A 63 A fuse holder needs a conductor from its upper wire clamp to its fuse clip. Positions are in mm, forward from the housing's rear face and up from its lower end, on one centre plane.

- Joins the clip's flat copper base permanently: front face 16.7 forward, 74.8 to 86.8 up.
- Clears the fuse: rear surface 19.4 forward, top 87 up.
- Wire enters from above, 8.4 to 20.8 forward. A sliding cage, 10 wide inside and 105 to 115 up, pulls it forward against the part.
- The clamp screw's 4.6 mm flat tip pushes rearward with 2.8 kN, 24 forward and 110 up.
- Housing halves close from the sides. Their rib, 103.15 to 104.65 up, leaves an opening 7.6 wide and 2.3 deep, centred 23 forward. A 9.4 x 2.3 recess above ends at 116.5.
- Temperature rise: 65 K at most.
- Shop's strip limit: 2 mm; 100,000 a year.

The clip and the clamp lie at different depths, so the bar steps forward 5.3 mm at 45 degrees. Straight at the clip's depth, it would block the wire; straight at the clamp's depth, it would hit the fuse. The step sits above the fuse, and the lower leg passes 0.7 mm behind it.

I chose copper strip, stamped and bent, because brass would give off about four times the heat. At 9 x 2 mm it carries 63 / 18 = 3.5 A/mm2. The thickness is the most the shop can form, and the width leaves 0.5 mm each side in the cage.

Two notches 0.8 mm deep let the bar pass the housing rib, which then holds it lengthwise. There the current density is 63 / (7.4 x 2) = 4.3 A/mm2.

The screw tip presses with 2800 / 16.6 = 169 MPa, below the 260 MPa of half-hard copper. The lower end overlaps the clip's base by 6 mm for welding. Silver plating follows, so the wire contact does not oxidise like bare copper.

The part in CadQuery (millimetres):

```python
"""Upper tail.

y is depth from the housing's rear face, forward negative; z is height from its lower end.
They are drawn along X and Y, and the width along Z, centred on 0.
"""

import math

import cadquery as cq

RIB = 1.5
PLAY = 0.2
UPPER = (0, 110)
POCKET_H = 10.7
TAIL_W, TAIL_T, TAIL_R, TAIL_Y, TAIL_REACH, TAIL_NOTCH = 9, 2, 1.6, -23, 6.4, 0.8
LINK_L = 58
LINK_Y, LINK_Z = -30.5, 29
CLIP_W = 12
UPPER_CLIP = (LINK_Y + 13.8, LINK_Z + LINK_L - CLIP_W / 2 - PLAY)  # (y, z) of the inside of its base
STRAP_Y, JOGGLE_Z = UPPER_CLIP[0] - TAIL_T / 2, UPPER[1] - 10
UPPER_TAIL = [(TAIL_Y, UPPER[1] + TAIL_REACH), (TAIL_Y, JOGGLE_Z),
              (STRAP_Y, JOGGLE_Z + TAIL_Y - STRAP_Y), (STRAP_Y, UPPER_CLIP[1])]
NOTCH_AT, NOTCH_L = TAIL_REACH + (POCKET_H + RIB) / 2, RIB + 0.4  # from the tail's tip

# the two sides of the strip, mitred at its 45 degree bends
half = TAIL_T / 2
miter = half * math.tan(math.radians(22.5))
shifts = (0, miter, miter, 0)
left = [(y - half, z - s) for (y, z), s in zip(UPPER_TAIL, shifts)]
right = [(y + half, z + s) for (y, z), s in zip(UPPER_TAIL, shifts)]


def corner(point):
    return cq.selectors.NearestToPointSelector((*point, 0))


y, z = UPPER_TAIL[0]
notches = (
    cq.Workplane("XY")
    .pushPoints([(y, z - NOTCH_AT, edge) for edge in (-TAIL_W / 2, TAIL_W / 2)])
    .box(2 * TAIL_T, NOTCH_L, 2 * TAIL_NOTCH)
)

result = (
    cq.Workplane("XY")
    .polyline(left + right[::-1])
    .close()
    .extrude(TAIL_W / 2, both=True)
    .edges(corner(right[1]) + corner(left[2]))
    .fillet(TAIL_R)
    .edges(corner(left[1]) + corner(right[2]))
    .fillet(TAIL_R + TAIL_T)
    .cut(notches)
)
```
